In the wheel reducer of a robot vacuum, a 3 mm steel shaft with a knurl must swing two toothed discs in opposite senses, 0.9 mm off its axis, at 1,570 rpm and with up to 0.028 N m. Each disc rides on a ball bearing of 8 x 12 x 3.5 mm; along the shaft, from the first bearing's inboard face, the bearings start at 0 and 4 mm, the inner ring of a shaft bearing that must locate the part ends at -6.8 mm, and the next bearing begins at 7.9 mm. From -6.8 to -0.4 mm the shaft runs through a fixed bore of 5.6 mm, which the part must clear. The part between shaft and disc bearings is needed 120,000 times a year, runs in a closed case, and may touch no outer ring.

Two journals half a turn apart swing the discs against each other, so their side forces largely cancel. At peak torque the tangential force is 28/0.9 = 31 N, shared by two journals. That is 15.5/(8 x 3.5) = 0.6 MPa. Even with a radial force twice as large it stays below 1.5 MPa, which moulded acetal bears.

The journals measure 8.04 mm and the bore 2.96 mm, so bearings and shaft are held by a 0.04 mm press fit. The journals' thinnest wall, on the side away from the throw, is 1.6 mm. That of the sleeve behind them is only 0.8 mm, but no torque passes through it.

Between the journals lies a 0.5 mm collar. Its outline is the overlap of two 9 mm circles, one about each journal, so it stops both bearings but reaches only their inner rings. A round collar within the same limits could be only 7.2 mm across, and would support less of each ring. A 5 mm sleeve runs back 6.8 mm to the shaft bearing and sets the part's place; its bore is relieved, so that only the journals' length is pressed on.

The model, in FreeCAD:

```python
"""Eccentric. Two journals, half a turn apart, with a lens-shaped collar that meets only their bearings' inner rings; its sleeve stops on the shaft's inner bearing."""

import math
import FreeCAD as App
import Part
from FreeCAD import Vector

PRESS = 0.04
THROW = 0.9
DISC_X, DISC_T, DISC_PITCH, CAM_SHOULDER_D = 80, 3.5, 4, 9
INPUT_BEARING_X = 70.2
CAM_BEARING = (8, 12, 3.5)
SHAFT_BEARING = (3, 7, 3)


def lean(height, draft=1):
    return height * math.tan(math.radians(draft))


def journal(x, z, chamfer_z):
    """A bearing's journal, chamfered at its outer end."""
    post = Part.makeCylinder((CAM_BEARING[0] + PRESS) / 2, DISC_T, Vector(x, 0, z))
    rim = [e for e in post.Edges if abs(e.CenterOfMass.z - chamfer_z) < 1e-4]
    return post.makeChamfer(0.3, rim)


def seat(d, mouth, floor):
    """A bore with a lead-in at its mouth."""
    profile = [(0, mouth), (d / 2 + 0.3, mouth), (d / 2, mouth + 0.3), (d / 2, floor), (0, floor), (0, mouth)]
    face = Part.Face(Part.makePolygon([Vector(r, 0, z) for r, z in profile]))
    return face.revolve(Vector(0, 0, 0), Vector(0, 0, 1), 360)


sleeve = INPUT_BEARING_X + SHAFT_BEARING[2] - DISC_X
length = -sleeve
top = DISC_PITCH + DISC_T

lower = journal(THROW, 0, 0)
upper = journal(-THROW, DISC_PITCH, top)

collar_t = DISC_PITCH - DISC_T
collar = Part.makeCylinder(CAM_SHOULDER_D / 2, collar_t, Vector(THROW, 0, DISC_T)).common(
    Part.makeCylinder(CAM_SHOULDER_D / 2, collar_t, Vector(-THROW, 0, DISC_T)))

tube = Part.makeCone(5 / 2, 5 / 2 + lean(length, 0.6), length, Vector(0, 0, sleeve))
cam = lower.multiFuse([collar, upper, tube]).removeSplitter()

bore_r = (SHAFT_BEARING[0] + 0.2) / 2
cam = cam.cut(Part.makeCone(bore_r + lean(length, 0.6), bore_r, length, Vector(0, 0, sleeve)))
cam = cam.cut(seat(SHAFT_BEARING[0] - PRESS, -0.3, top))

result = cam.removeSplitter()
Part.show(result)
```
